Four lengthwise rails, two on each side, frame the body of a street robot and carry its side doors. One part has to serve above and below. Positions are from the front end, along the rail.

- Bear a door hinge plate on the top face over the first 55 mm.
- Join upright posts, 25 square, centred at 96 and 960.
- Take the door's striker on its outer side, by two M6 screws right across the rail at 816 and 844. Spacer tubes, 10 outside, line their way.
- Take an M6 screw from above at 1,069.5, for a panel bracket.
- Carry a person who leans on it with 500 N midway between the posts.
- Outdoor use, coated with the frame.

Needed: 600 a year.

With 600 a year and nothing but straight runs, sawn tube is the obvious stock. I take 25 × 25 × 2.5 in S235, 1,090 long, which welds to posts of the same width with flush faces.

The lean gives 500 N × 864 mm / 4 = 108 N m. The section has 1,420 mm³, so that is 76 MPa against 235.

Two 10.2 holes go through both side walls for the spacer tubes. The striker's screws then clamp on the spacers and don't crush the tube. A 9 mm hole in the top wall takes an M6 rivet nut, since a 2.5 mm wall holds too little thread. It lies 20.5 mm from the rear end.

Every rail gets all the holes, so the shop stocks one part for four places.

The model, in CadQuery:

```python
"""Side rail. It runs along Z about its middle: the front end is z = -545 and the top face looks to +X.
The constants are in the robot's own coordinates, where the rail's front end is y = -60."""

import math
import cadquery as cq

SKIN, EDGE = 3, 12  # wall of the formed panels, radius of their creases
HALF_W = 542
TAIL_ANGLE = 20
KNEE_Y = 985
RIVET_NUTS = {5: (7, 5.6, 9.8, 5.5), 6: (9, 7.2, 11.2, 6.5)}  # hole, neck bore, length once set, thread length
M6_HOLE = RIVET_NUTS[6][0]
SLIM = 25
SIDE_X = 495
SIDE_Y = (-60, 1030)
CORNER_BRACKET = (35, 34)
STRIKER_Y = 770
STRIKER_SCREWS = 28
CRUSH_D = 10  # sleeves in the side rail bear the striker's screws


def sind(angle):
    return math.sin(math.radians(angle))


def cosd(angle):
    return math.cos(math.radians(angle))


def box_tube(width, height, wall, length):
    outside = cq.Workplane("XY").box(width, height, length).edges("|Z").fillet(1.5 * wall)
    inside = cq.Workplane("XY").box(width - 2 * wall, height - 2 * wall, length).edges("|Z").fillet(0.5 * wall)
    return outside.cut(inside)


def corner_bracket_place():
    """The bracket's origin, on the inside of the rear cover's corner facet."""
    out = cq.Vector(cosd(TAIL_ANGLE), sind(TAIL_ANGLE), 0)
    along = cq.Vector(-sind(TAIL_ANGLE), cosd(TAIL_ANGLE), 0)
    return cq.Vector(HALF_W - EDGE, KNEE_Y, 0) + out * (EDGE - SKIN) + along * CORNER_BRACKET[0]


def corner_reach():
    return (corner_bracket_place().x - SIDE_X) / cosd(TAIL_ANGLE)


def corner_screw_y():
    return corner_bracket_place().y - corner_reach() * sind(TAIL_ANGLE)


def striker_screws(y):
    return [y + s * STRIKER_SCREWS / 2 for s in (1, -1)]


middle = sum(SIDE_Y) / 2

corner_hole = (
    cq.Workplane("YZ")
    .center(0, corner_screw_y() - middle)
    .circle(M6_HOLE / 2)
    .extrude(SLIM)
)
striker_holes = (
    cq.Workplane("XZ")
    .pushPoints([(0, y - middle) for y in striker_screws(STRIKER_Y)])
    .circle((CRUSH_D + 0.2) / 2)
    .extrude(SLIM, both=True)
)

result = box_tube(SLIM, SLIM, 2.5, SIDE_Y[1] - SIDE_Y[0]).cut(corner_hole).cut(striker_holes)
```
